A drone's lamp pod is open at the bottom. This frame closes it and presses a glass pane against its seal. Datum: the centre of the pod's open rim; x along the pod, depths downward.

- Pod rim: 62 x 42 mm with half-round ends.
- Four bosses at ±24.5, ±6.5, faces 2.2 mm down, tapped M2 4 mm deep.
- Gasket land 1.5 mm down, round a 36 x 24 mm light opening, its corners rounded to 2.5 mm, that must stay clear.
- Stack on the land: gasket, glass 42 x 30 x 1.1 mm with corners of 5.5 mm radius, gasket. Each gasket is squeezed to 0.8 mm; together they push back with about 100 N.
- The pod's round neck, 11.5 mm across, lies in the rim plane at one end, from 29 mm out.
- Up to 80 °C, rain, gravel landings.
- 6,000 a year.

The gaskets push on this frame for its whole life, at up to 80 °C. A thin plastic lip would creep and lose the seal, so the part is aluminium. At 6,000 a year die casting makes it complete, screw holes included, and paint protects it.

The frame is meant to stop on the four bosses. Its gasket seat is 4.2 mm below the rim, so that metal sets the squeeze and not the screw torque. Its outer wall therefore ends 0.2 mm short of the pod's rim. With no gap there, casting errors or paint could hold the frame off the bosses, and each 0.1 mm of that would take 0.05 mm from the squeeze of each gasket. The lip under the gasket is 1.1 mm thick. It carries about 0.8 N per mm of its length on a lever of some 2 mm, which is under 10 MPa.

The glass pocket is 43 x 31 mm at its floor, 0.5 mm clear of the pane all round, so the clamped glass stays off the metal. The opening flares outward from 36 x 24 mm. Screw heads sit in recesses, and the lower edge is chamfered by 4 mm against gravel. A notch clears the neck by 0.3 mm a side.

The model, in CadQuery:

```python
"""Bezel. The centre of the pod's rim lies at (0, 0, 35); depths run toward -z, and the neck is at the -x end."""

import math
import cadquery as cq

TUB_Z = 35
POD_L = 62
POD_W = 42
POD_EDGE = 32.2
POD_BOTTOM = 29.7
POD_CHAMFER = 4
RIM_GAP = 0.2  # between outer wall and pod's rim, so that the frame stops on the bosses
CAST_WALL, CAST_DRAFT, CAST_R = 1.6, 3, 0.5
CHAMBER = (36, 24, 2.5)
LAND = 3
LAND_Z = 33.5
GASKET_SET = 0.8
LENS_T = 1.1
LENS_PLAY = 0.6
BEZEL_SCREWS = (49, 13)
BEZEL_SEAT = 32.8
BEZEL_FLOOR = 1.5
NECK_D = 11.5
NECK_TO = -29
LENS_Z = LAND_Z - GASKET_SET - LENS_T


def lean(rise, degrees):
    return rise * math.tan(math.radians(degrees))


def posts(d, tip, root, draft):
    """Round core pins at the screws from height root to height tip, d across at their tips."""
    return (
        cq.Workplane("XY", origin=(0, 0, root))
        .rarray(*BEZEL_SCREWS, 2, 2)
        .circle(d / 2 + lean(abs(tip - root), draft))
        .extrude(tip - root, taper=draft)
    )


def plate(width, length, radius, z, at=(0, 0)):
    outline = cq.Sketch().rect(width, length).vertices().fillet(radius)
    return cq.Workplane("XY", origin=(*at, z)).placeSketch(outline)


def window(z, grow=0.0):
    return plate(CHAMBER[0] + 2 * grow, CHAMBER[1] + 2 * grow, CHAMBER[2] + grow, z)


def neck_notch():
    """Where the bezel clears the pod's neck."""
    return plate(6, NECK_D + 0.6, 0.5, TUB_Z, (NECK_TO + 0.4 - 3, 0)).extrude(POD_BOTTOM - TUB_Z, taper=4)


seat = LENS_Z - GASKET_SET
edge_inset = lean(TUB_Z - POD_EDGE, CAST_DRAFT)

body = (
    cq.Workplane("XY", origin=(0, 0, POD_BOTTOM))
    .slot2D(POD_L - 2 * POD_CHAMFER, POD_W - 2 * POD_CHAMFER)
    .workplane(offset=POD_EDGE - POD_BOTTOM)
    .slot2D(POD_L - 2 * edge_inset, POD_W - 2 * edge_inset)
    .workplane(offset=TUB_Z - RIM_GAP - POD_EDGE)
    .slot2D(POD_L, POD_W)
    .loft(ruled=True)
)

cavity = (
    cq.Workplane("XY", origin=(0, 0, TUB_Z))
    .slot2D(POD_L - 2 * CAST_WALL, POD_W - 2 * CAST_WALL)
    .extrude(BEZEL_SEAT - TUB_Z, taper=CAST_DRAFT)
    .faces("<Z")
    .edges()
    .fillet(CAST_R)
)
lens_pocket = (
    window(BEZEL_SEAT, LAND + LENS_PLAY)
    .extrude(seat - BEZEL_SEAT, taper=CAST_DRAFT)
    .faces("<Z")
    .edges()
    .fillet(CAST_R)
)

result = (
    body.cut(cavity)
    .cut(lens_pocket)
    .cut(window(POD_BOTTOM, 0.3).extrude(seat - POD_BOTTOM, taper=15))
    .cut(posts(4.4, BEZEL_SEAT - BEZEL_FLOOR, POD_BOTTOM, CAST_DRAFT))
    .cut(posts(2.5, BEZEL_SEAT, BEZEL_SEAT - BEZEL_FLOOR, CAST_DRAFT))
    .cut(neck_notch())
)
```
